- Catches the water from an evaporator and its tube bends, up to 0.9 litres an hour, and leads it to a drain tube.
- Datum: inner front face of the steel pan (x = 0), near end of the fins (y = 0), pan floor (z = 0).
- Fins: x = 7 to 45, y = 0 to 275, from z = 30 up. Bends reach y = -18 and 304.
- Two 1 mm end sheets, at y = -1 and 275, rest on the tray at z = 38, 20 N in all. Each hangs a tongue into it, x = 6 to 59.5, down to z = 22 (near) and 25 (far). Their legs fill x = 0 to 1.
- Screw tips enter from the front to x = 8.5 at y = -11 and 286, z = 10.
- Drain tube: 12 outside, leaves rearward at y = 35, z = 11, falling 0.9°.
- Over the far end, cold refrigerant lines reach y = 314. A level probe, which stops the compressor, hangs two 2 mm pins into the tray at x = 43 and 53, y = 320, down to z = 28.
- Room: x to 65, y from -24.
- Cold water, 5 °C upward; must not sweat. 300 a year.

Cold water in a metal tray makes its outside sweat, so I use rigid closed-cell foam, which insulates by itself. At 300 a year a mould would not pay; the tray is milled from a sawn slab, 63.5 x 352 x 38 mm.

The gutter runs almost the whole length, so it also lies under the bends at both ends. Its rims are 4 mm wide and carry the end sheets. These stand on them with 1 mm edges, about 16 mm² in all, so their 20 N presses at 1.25 MPa. Common polystyrene foam yields at about 0.3 MPa, and the sheets would cut into it. So the slab is closed-cell PVC foam of about 130 kg/m³, with a compressive strength of at least 2.4 MPa, 1.9 times their pressure; it insulates nearly as well. The floor falls 4 mm toward the near end, 19 mm deep there and 15 at the far end, and stays about 3 mm under the sheets' tongues, so water passes but little air does. The exception is the well, which the near tongue crosses: there the gap is 19 mm over a width of 28 mm, and air slips through. To shut it, I ask the designer of the near end sheet for a step on that tongue, down into the well, x = 22 to 48, to z = 6.5. The well leaves the step 1 mm at each side, and 3 mm below for the water; until the sheet has it, the leak stays.

At the low end a well, 28 mm wide, goes down to 3.5 mm above the pan. The outlet, a 12 mm hole drilled from the rear, starts there, below the gutter's floor, so the gutter drains empty. Two blind pockets, 6 mm wide and 10 deep, take the screw tips; they end short of the well and stay dry.

The model, in FreeCAD:

```python
"""Drip tray. Lies under the evaporator and its bends; its gutter falls to a well, from which the drain tube leads to the sump.
The brief's datum lies at x = 26, y = -195, z = 180 here."""

import FreeCAD as App
import Part
from FreeCAD import Vector

THIN = 1.0  # sheet thickness of the pan and the end sheets
COOLER_FRONT = 24
PAN_FRONT = COOLER_FRONT + THIN
PAN_Z = 179
FLOOR_Z = PAN_Z + THIN
TRAY_X, TRAY_Y, TRAY_TOP, TRAY_RIM = (PAN_FRONT + 2 * THIN, 90.5), (-218, 134), 218, 4
GUTTER_DEPTHS, GUTTER_R = (19, 15), 4  # at its near and its far end
WELL_X, WELL_END, WELL_Z, WELL_R = (47, 75), -145, 183.5, 10
TRAY_POCKET = (6, 10)  # for the tip of a screw: diameter and depth
DRAIN_TUBE_D, DRAIN_TUBE_Y, DRAIN_TUBE_RUN = 12, -160, ((73, 191), (328, 187))
PAN_SCREW_Z = 190
COIL_Y = -195
EVAPORATOR_LENGTH = 275
EVAPORATOR_END = COIL_Y + EVAPORATOR_LENGTH
EVAPORATOR_SCREW = 11
X = Vector(1, 0, 0)


def within(limits, margin):
    return (limits[0] + margin, limits[1] - margin)


def gutter_floor(y):
    (near, far), (deep, shallow) = GUTTER_Y, GUTTER_DEPTHS
    return TRAY_TOP - deep + (deep - shallow) * (y - near) / (far - near)


GUTTER_X, GUTTER_Y = within(TRAY_X, TRAY_RIM), within(TRAY_Y, TRAY_RIM)
DRAIN_START, DRAIN_KNEE = (Vector(x, DRAIN_TUBE_Y, z) for x, z in DRAIN_TUBE_RUN)
DRAIN_DIRECTION = (DRAIN_KNEE - DRAIN_START).normalize()
TRAY_OUTLET = DRAIN_START + DRAIN_DIRECTION * (TRAY_X[1] - DRAIN_START.x)
TRAY_POCKETS = [Vector(TRAY_X[0], y, PAN_SCREW_Z) for y in (COIL_Y - EVAPORATOR_SCREW, EVAPORATOR_END + EVAPORATOR_SCREW)]


def block(xs, ys, zs):
    return Part.makeBox(xs[1] - xs[0], ys[1] - ys[0], zs[1] - zs[0], Vector(xs[0], ys[0], zs[0]))


def round_corners(solid, radius):
    """Fillets the upright edges."""
    upright = [e for e in solid.Edges if abs(e.tangentAt(e.FirstParameter).z) > 0.99]
    return solid.makeFillet(radius, upright)


def hole(point, out, d, reach):
    """A cylinder that reaches equally far to both sides of point."""
    return Part.makeCylinder(d / 2, 2 * reach, point - out * reach, out)


# a slab of closed-cell PVC foam, 130 kg/m3; polystyrene would give way under the end sheets
tray = block(TRAY_X, TRAY_Y, (FLOOR_Z, TRAY_TOP))

# the fall
points = [Vector(GUTTER_X[0], y, gutter_floor(y)) for y in GUTTER_Y]
points += [Vector(GUTTER_X[0], y, TRAY_TOP) for y in GUTTER_Y[::-1]]
profile = Part.Face(Part.makePolygon(points + points[:1]))
gutter = round_corners(profile.extrude(X * (GUTTER_X[1] - GUTTER_X[0])), GUTTER_R)
tray = tray.cut(gutter)

well = round_corners(block(WELL_X, (GUTTER_Y[0], WELL_END), (WELL_Z, TRAY_TOP)), WELL_R)
tray = tray.cut(well)

tray = tray.cut(hole(TRAY_OUTLET, DRAIN_DIRECTION, DRAIN_TUBE_D, TRAY_X[1] - sum(WELL_X) / 2))
for point in TRAY_POCKETS:
    tray = tray.cut(hole(point, X, *TRAY_POCKET))

result = tray.removeSplitter()
Part.show(result)
```
